This plate closes the top of a robot's lift column and stops the arm at its upper end. Origin: deck axis, y towards the column, in mm.

- Column end at z 772, with M4 threads at (±34, 145), (0, 145), (0, 107.5).
- Tower's cap: rests at z 776, M3 screws from below at (−50, 132), (45, 132).
- Light board above: M3 at (−55, 108), (28, 108). Its cable comes up at (−72, 128) in a grommet for a 14 mm hole and a 4 mm wall.
- Rubber bumper: 10 across, under the plate at (0, 83). The stalled lift presses it upward with 209 − 35 = 174 N.
- At that stop the carriage rises past the plate, in front of y 77.5. Trim strips rise beside it to y 85.7, from x ±29.5 to ±45.
- Covers enclose it: inner faces at x −90 and y 150, right side from (55, 87) over (52, 128) to (46, 150), front left corner cut from (−90, 91) to (−74, 86.5).
- 200 a year.

Everything the plate carries sits on its upper or lower face, so a flat piece will do: 4 mm 6061-T6, laser-cut, with the screw holes drilled and the light board's M3 threads tapped.

The outline stays 0.6 mm inside the covers. The front edge lies at y 86.5, which clears the trim strips by 0.8 mm. Only a tongue 16 mm wide goes further forward, to y 78. It passes between the strips, carries the bumper and stays 0.5 mm behind the carriage.

The bumper's push bends the plate about the front screw, 24.5 mm behind it: 174 × 24.5 = 4,300 Nmm. If 50 mm of the plate's width shares that, the stress is 4,300 × 6 / (50 × 4²) = 32 MPa, far below the alloy's yield of about 275 MPa.

The four column screws go in from above and the two cap screws from below, so no screw shows on the finished tower's top. The 4 mm thickness also suits the grommet.

The part in build123d (millimetres):

```python
"""Head plate. Its underside, at z 772 on the column's end, is z 0 here."""

from collections import namedtuple
from math import cos, degrees, radians, sin
from build123d import *

BASE_TURN = -40
SEAT_Z = 17.5
GEAR_Z = 20
MODULE, GEAR_TEETH, PINION_TEETH = 1.5, 168, 18
LASH = degrees(0.1 / (PINION_TEETH / 2))
DECK_Z = 30.5
PLINTH = 44
NEST_FLOOR = 50
GROOVE_TURN = 124
FRONT = 72
SPINE_BACK = 150
SPINE_TOP = 772
SPINE_X = 40
BAY_BACK = 126
STRIP_X = 41.5
BAND_Z = 776
STRIP_L = BAND_Z - PLINTH - 0.5
STRIP_Z = PLINTH + STRIP_L / 2
SKIN = [(44.3, 89, 103), (227, 96, 69), (410, 99, 44), (593, 97.5, 27), (774.8, 93, 19)]  # height, left face, right flare
CORNER_Y = 89
HEAD_HOLE = (-72, 128)
LIGHT_Z = BAND_Z + 1
RAIL_Y = 101.5
RAIL_Z = 77
BLOCK_Y = 77.5
RAISED = 342.5
BLOCK_Z = RAIL_Z + RAISED
BELT_Y = 106
DRIVE_Z = 65
IDLER_Z = 752
CLAMP_Y = BLOCK_Y + 2
STOP_Y = 88
STOP_Z = RAIL_Z - 8
CHAIN_X = -24.5
CHAIN_R = 18
CHAIN_H = 10
CHAIN_PITCH = 16
CHAIN_Y, CHAIN_Z = BAY_BACK - 2 * CHAIN_R - CHAIN_H, BLOCK_Z - CHAIN_PITCH
LINK, ELBOW_TURN, WRIST_TURN, ARM_Z, FORE_Z = 217, 25, -46, 458, 400
ROOT = 286
ARM_H = 28
ARM_FLOOR = 5
ARM_LID = 2
FORE_H = 27
FORE_FLOOR = 3
LEDGE = 10
PILLAR = 15
ELBOW_CENTRES = 266.4
WRIST_CENTRES = 160.1
WRIST_MOTOR_Y = WRIST_CENTRES - LINK
FORK_HOLES = (34, 41)
GRIP_DROP, GRIP_SEAM, CHASSIS_Z, CHASSIS_TOP, PLATE_Z, PLATE_TOP = 61, 32, 16, 19, 44, 48
KNOBS = [(-31, -42), (31, -42)]
KNOB_H = 2.6
LOBE_TOP = 50
PIVOT_Y = 31
PIVOT_Z = PLATE_Z + 1.5
KNOB_RISE = (0.3, 0)
RACK_Y = -63
RACK_Z = 3
RACK_H = 5
RACK_END = 52.5
SLIDE_Y = 14.5
SLIDE_X = -4.5
FINGER_T = 5
SPRING_X = (-36.5, 23.5)
SPRING_Y = 29.5
POST_T = 6
ROD_L = 2 * (POST_T - SPRING_X[0])
UP, DOWN, AHEAD, BEHIND, LEFT, RIGHT = Rot(0, 0, 0), Rot(180, 0, 0), Rot(90, 0, 0), Rot(-90, 0, 0), Rot(0, -90, 0), Rot(0, 90, 0)
BASE, TOWER, LIFT = Rot(Z=BASE_TURN), Pos(0, 0, 0), Pos(0, 0, BLOCK_Z)
ARM, FORE = Pos(0, -LINK, ARM_Z), Pos(0, -LINK, FORE_Z) * Rot(Z=ELBOW_TURN)
NOSE = FORE * Pos(0, -LINK)
WRIST = NOSE * Rot(Z=WRIST_TURN)
GRIP = WRIST * Pos(Z=-GRIP_DROP)
JAWS = [GRIP * Pos(0, RACK_Y) * Rot(Z=turn) for turn in (0, 180)]
MESH = BASE_TURN + 73 * 360 / GEAR_TEETH
BASE_DRIVE = Rot(Z=MESH) * Pos(MODULE * (GEAR_TEETH + PINION_TEETH) / 2, 0, PLINTH) * Rot(Z=-MESH) * DOWN
BASE_ROTOR = BASE_DRIVE * Rot(Z=-MESH - 180 / PINION_TEETH - LASH / 2)
LIFT_DRIVE = Pos(SPINE_X, BELT_Y, DRIVE_Z) * LEFT
ELBOW_DRIVE = ARM * Pos(0, ELBOW_CENTRES)
GRIP_DRIVE = JAWS[0] * Pos(Z=CHASSIS_TOP) * DOWN
CONTROLLER = Plane((-SPINE_X - 6, 120, 320), x_dir=(0, -1, 0), z_dir=(-1, 0, 0)).location
CHAIN_FIXED = Pos(CHAIN_X, BAY_BACK, CHAIN_Z) * AHEAD


def polar(r, angle):
    return r * cos(radians(angle)), r * sin(radians(angle))


def grid(way, xs, ys, zs):
    return [Pos(x, y, z) * way for x in xs for y in ys for z in zs]


def circle(way, d, count, z, start=0, y=0):
    return [Pos(0, y) * Pos(*polar(d / 2, start + 360 * k / count), z) * way for k in range(count)]


CLIPS = [*grid(LEFT * Rot(Z=90), [-SPINE_X], [92], (90, 160)), Pos(-SPINE_X, 120, 180) * LEFT * Rot(Z=90), *grid(RIGHT * Rot(Z=90), [SPINE_X], [120], (270, 390))]
LIGHT_CLIPS = grid(LEFT * Rot(Z=90), [-SPINE_X], [95], (480, 600, 720))
SIDE_CLIP, LID_CLIPS = Pos(32, 247.5, 12) * RIGHT * Rot(Z=90), grid(UP, [0], (170, 76), [ARM_H + ARM_LID])
Screw = namedtuple("Screw", "kind d length frame places")
CAP, BUTTON, SUNK, GRUB = "ISO4762", "ISO7380", "ISO10642", "ISO4026"
PITCH = {2: 0.4, 2.5: 0.45, 3: 0.5, 4: 0.7, 5: 0.8, 6: 1}
CLEAR = {2: 2.4, 2.5: 2.9, 3: 3.4, 4: 4.5, 5: 5.5}
HEAD = {2: 3.8, 2.5: 4.5, 3: 5.5, 4: 7, 5: 8.5, 6: 10}
FLANGE = grid(DOWN, (-16.5, 16.5), (-16.5, 16.5), [-5])
CONTROLLER_HOLES = grid(UP, (-22, 22), (-65, 65), [1.6])
SCREWS = {
    "Bearing screw": Screw(CAP, 5, 20, BASE, circle(UP, 105, 8, SEAT_Z + 9.6, 22.5)),
    "Gear screw": Screw(CAP, 4, 12, BASE, circle(UP, 231, 6, GEAR_Z + 3.6, 15)),
    "Post screw": Screw(CAP, 4, 12, BASE, [Pos(Z=5) * DOWN]),
    "Nest screw": Screw(SUNK, 4, 20, BASE, [Pos(Z=NEST_FLOOR)]),
    "Deck screw": Screw(CAP, 5, 20, TOWER, circle(UP, 65, 8, PLINTH - 5.5, GROOVE_TURN + 22.5)),
    "Spine screw": Screw(CAP, 5, 20, TOWER, grid(DOWN, (-34, 0, 34), [145], [DECK_Z + 5.5]) + [Pos(0, 107.5, DECK_Z + 5.5) * DOWN]),
    "Stop screw": Screw(CAP, 4, 16, TOWER, [Pos(3, STOP_Y, DECK_Z + 5.5) * DOWN]),
    "Bumper screw": Screw(CAP, 6, 16, TOWER, [Pos(-9, STOP_Y, STOP_Z) * LEFT]),
    "Rail screw": Screw(CAP, 3, 14, TOWER, grid(AHEAD, [0], [RAIL_Y - 8], range(RAIL_Z + 17, SPINE_TOP, 60))),
    "Base servo screw": Screw(CAP, 3, 12, TOWER, [BASE_DRIVE * p for p in FLANGE]),
    "Lift servo screw": Screw(CAP, 3, 10, TOWER, [LIFT_DRIVE * p for p in FLANGE]),
    "Idler screw": Screw(CAP, 5, 12, TOWER, [Pos(SPINE_X + 1, BELT_Y, IDLER_Z) * RIGHT]),
    "Controller screw": Screw(CAP, 3, 12, TOWER, [CONTROLLER * p for p in CONTROLLER_HOLES]),
    "Tower clip screw": Screw(BUTTON, 3, 6, TOWER, [p * Pos(Z=1.5) for p in CLIPS + LIGHT_CLIPS]),
    "Head screw": Screw(BUTTON, 4, 12, TOWER, grid(UP, (-34, 0, 34), [145], [BAND_Z]) + [Pos(0, 107.5, BAND_Z)]),
    "Strip screw": Screw(BUTTON, 2.5, 6, TOWER, [Pos(Z=STRIP_Z) * Rot(Y=a) * p for a in (0, 180) for p in grid(RIGHT, [STRIP_X], [82.7], range(-310, 300, 200))]),
    "Chain screw": Screw(SUNK, 3, 8, TOWER, [CHAIN_FIXED * p for p in grid(UP, [0], (9.5, 18.5), [2.5])]),
    "Light screw": Screw(CAP, 3, 6, TOWER, grid(UP, (-55, 28), [108], [LIGHT_Z + 1.6])),
    "Cover screw": Screw(BUTTON, 4, 12, TOWER, grid(BEHIND, (-14, 14), [SPINE_BACK + 3.8], range(95, SPINE_TOP, 210))),
    "Cap screw": Screw(CAP, 3, 10, TOWER, grid(DOWN, (-50, 45), [132], [SPINE_TOP])),
    "Block screw": Screw(CAP, 4, 8, LIFT, grid(AHEAD, (-13, 13), [BLOCK_Y - 3.5], (15.5, 41.5))),
    "Clamp screw": Screw(CAP, 3, 20, LIFT, grid(AHEAD, [30.5], [CLAMP_Y], (9.5, 18.5))),
    "Carriage chain screw": Screw(CAP, 3, 8, LIFT, grid(AHEAD, [CHAIN_X + 3.5], [CHAIN_Y - 8], (9.5, 18.5))),
    "Arm screw": Screw(CAP, 4, 12, ARM, grid(AHEAD, (-19, 19), [ROOT - 5], (9.5, 19))),
    "Elbow collar screw": Screw(BUTTON, 4, 12, ARM, circle(UP, 48, 4, ARM_FLOOR, 45)),
    "Elbow servo screw": Screw(CAP, 3, 10, ARM, circle(UP, 28, 4, ARM_FLOOR, 45, ELBOW_CENTRES)),
    "Elbow fork screw": Screw(BUTTON, 3, 6, ARM, grid(UP, [0], FORK_HOLES, [ARM_H + 1.5])),
    "Arm lid screw": Screw(BUTTON, 3, 8, ARM, grid(UP, (-29, 29), range(52, ROOT, 45), [ARM_H + ARM_LID]) + [p * Pos(Z=1.5) for p in LID_CLIPS]),
    "Arm clip screw": Screw(BUTTON, 3, 6, ARM, [SIDE_CLIP * Pos(Z=1.5)]),
    "Arm cover screw": Screw(CAP, 3, 14, ARM, grid(DOWN, (-20, 20), [225], [-3]) + [Pos(0, 100, -3) * DOWN]),
    "Elbow shaft screw": Screw(CAP, 4, 20, FORE, circle(DOWN, 38, 4, FORE_H - 15.5, 45)),
    "Wrist collar screw": Screw(SUNK, 3, 8, FORE, circle(UP, 33.5, 4, FORE_FLOOR, 45, -LINK)),
    "Wrist servo screw": Screw(CAP, 3, 8, FORE, grid(DOWN, (-19.5, 19.5), [WRIST_MOTOR_Y], [LEDGE - 4])),
    "Wrist fork screw": Screw(BUTTON, 3, 6, FORE, [Pos(0, FORK_HOLES[1] - LINK, PILLAR + 1.5)]),
    "Forearm lid screw": Screw(SUNK, 3, 16, FORE, [Pos(0, FORK_HOLES[0] - LINK, PILLAR + 10.5)]),
    "Forearm board screw": Screw(BUTTON, 3, 6, FORE, grid(UP, [0], (-88, -160), [PILLAR + 1.6])),
    "Forearm cover screw": Screw(CAP, 3, 20, FORE, grid(DOWN, (-20, 20), [-110], [LEDGE - 5])),
    "Wrist plate screw": Screw(SUNK, 3, 8, GRIP, circle(UP, 28, 4, PLATE_TOP, 45)),
    "Pivot screw": Screw(BUTTON, 4, 12, GRIP, [Pos(0, PIVOT_Y, PIVOT_Z + 2.5)]),
    "Pivot post screw": Screw(BUTTON, 4, 8, GRIP, [Pos(0, PIVOT_Y, CHASSIS_Z) * DOWN]),
    "Knob screw": Screw(SUNK, 2.5, 8, GRIP, [Pos(*p, LOBE_TOP + KNOB_H + rise) for p, rise in zip(KNOBS, KNOB_RISE)]),
    "Actuator screw": Screw(CAP, 2, 5, GRIP, [Pos(x, y + dy, CHASSIS_TOP + 2.5) for x, y in KNOBS for dy in (-10.5, 10.5)]),
    "Grip motor screw": Screw(CAP, 2, 5, GRIP, grid(UP, [0], (RACK_Y - 9, RACK_Y + 9), [CHASSIS_TOP + 2])),
    "Camera screw": Screw(CAP, 2, 5, GRIP, grid(UP, (-16, 16), [-83], [CHASSIS_TOP + 2])),
    "Gripper board screw": Screw(CAP, 3, 8, GRIP, [Pos(0, 19, CHASSIS_TOP + 4.6)]),
    "Gripper lid screw": Screw(CAP, 2.5, 16, GRIP, grid(UP, (-17, 17), [-43], [GRIP_SEAM])),
    "Rod post screw": Screw(CAP, 2.5, 10, GRIP, grid(DOWN, ((POST_T - ROD_L) / 2, (ROD_L - POST_T) / 2), [RACK_Y + SPRING_Y - 8], [CHASSIS_Z - 7.5])),
    "Slide screw": Screw(CAP, 2, 5, GRIP, grid(DOWN, range(-30, 31, 15), (RACK_Y - SLIDE_Y, RACK_Y + SLIDE_Y), [CHASSIS_Z - 2.3])),
    "Rack screw": Screw(CAP, 2, 5, JAWS[0], [Rot(Z=a) * p for a in (0, 180) for p in grid(DOWN, (SLIDE_X - 6.5, SLIDE_X + 6.5), (-SLIDE_Y - 6, -SLIDE_Y + 6), [RACK_Z + 2.2])]),
    "Finger screw": Screw(CAP, 2.5, 10, JAWS[0], [Rot(Z=a) * p for a in (0, 180) for p in grid(RIGHT, [RACK_END + FINGER_T], (-7, 7), [RACK_Z + RACK_H / 2])]),
    "Shell screw": Screw(CAP, 3, 10, GRIP, grid(DOWN, (-31, 31), [-19], [CHASSIS_Z - 2.5]) + [Pos(10, 28, CHASSIS_Z - 2.5) * DOWN]),
    "Base pinion screw": Screw(GRUB, 4, 5, BASE_ROTOR, [Pos(8.5, 0, 9.5) * RIGHT]),
    "Lift pulley screw": Screw(GRUB, 4, 5, LIFT_DRIVE, [Pos(8.5, 0, 9) * RIGHT]),
    "Elbow pinion screw": Screw(GRUB, 3, 4, ELBOW_DRIVE, [Pos(6, 0, 6.4) * RIGHT]),
    "Grip pinion screw": Screw(GRUB, 2, 3, GRIP_DRIVE, [Pos(4, 0, 8) * RIGHT]),
}
CUT = Mode.SUBTRACT
ON, UNDER = (Align.CENTER, Align.CENTER, Align.MIN), (Align.CENTER, Align.CENTER, Align.MAX)


def prism(points, z0, z1, mode=Mode.ADD, plane=Plane.XY):
    """An extruded polygon; a third number rounds that corner."""
    with BuildSketch(plane.offset(z0), mode=Mode.PRIVATE) as section:
        outline(points)
    extrude(section.sketch, z1 - z0, dir=plane.z_dir, mode=mode)


def outline(points):
    shape = Polygon(*[p[:2] for p in points], align=None)
    for x, y, r in (p for p in points if len(p) > 2 and p[2]):
        shape = fillet(shape.vertices().sort_by_distance((x, y))[0], r)


def disc(d, z0, z1, mode=Mode.ADD, at=((0, 0),)):
    with Locations(*at), Locations((0, 0, z0)):
        Cylinder(d / 2, z1 - z0, align=ON, mode=mode)


def both(half):
    """An outline from its right half."""
    return half + [(-x, *rest) for x, *rest in half[::-1] if x]


def seats(name, frame=None):
    """Where these screws stand, seen from another frame than their own if one is given."""
    screw = SCREWS[name]
    return [frame.inverse() * screw.frame * p for p in screw.places] if frame else screw.places


def clear(*names, sink=0, frame=None):
    """Clearance holes, counterbored over the length sink."""
    for name in names:
        kind, d, length, *_ = SCREWS[name]
        disc(CLEAR[d], -length - 1, 0, CUT, seats(name, frame))
        if kind == SUNK:
            with Locations(*seats(name, frame)):
                Cone(d / 2, 1.12 * d, 0.62 * d, align=UNDER, mode=CUT)
        elif sink:
            disc(HEAD[d] + (1 if d > 2.5 else 0.4), 0, sink, CUT, seats(name, frame))


def blind(d, depth, core, more, places):
    """A tapped or reamed hole over its deeper drilled core."""
    disc(d, -depth, 0, CUT, places)
    disc(core, -depth - more, 0, CUT, places)
    with Locations(*places), Locations(Pos(Z=-depth - more) * DOWN):
        Cone(core / 2, 0, 0.3 * core, align=ON, mode=CUT)


def tap(*names, frame=None, more=0):
    """Threads that go two pitches past the screw's tip, drilled two more."""
    for name in names:
        _, d, length, *_ = SCREWS[name]
        blind(d, length + more + 2 * PITCH[d], d - PITCH[d], 2 * PITCH[d], seats(name, frame))


def skin(row, grow=0, z=None):
    """The tower's outline at one of its rows."""
    height, left, flare = row
    with BuildSketch(Plane.XY.offset(height if z is None else z), mode=Mode.PRIVATE) as section:
        Polygon((-SPINE_X, FRONT + 1), (SPINE_X, FRONT + 1), (SPINE_X + flare, FRONT + 1 + 0.08 * flare), (SPINE_X + 0.8 * flare, 128),
                (SPINE_X + 0.42 * flare, SPINE_BACK + 3), (-left, SPINE_BACK + 3), (-left, CORNER_Y), align=None)
        if grow:
            offset(amount=grow, kind=Kind.INTERSECTION)
        fillet(section.vertices().sort_by(Axis.Y)[2:], max(4 + grow, 1))
    return section.sketch


with BuildPart() as plate:
    extrude(skin(SKIN[-1], -3.6, 0), BAND_Z - SPINE_TOP)
    prism(both([(8, 78, 2), (8, 86.5, 2), (100, 86.5), (100, 70)]), 0, 4, CUT)  # clears the carriage and the strips
    disc(14, 0, 4, CUT, [HEAD_HOLE])
    clear("Head screw", "Cap screw", frame=Pos(Z=SPINE_TOP))
    tap("Light screw", frame=Pos(Z=SPINE_TOP))

result = plate.part
```
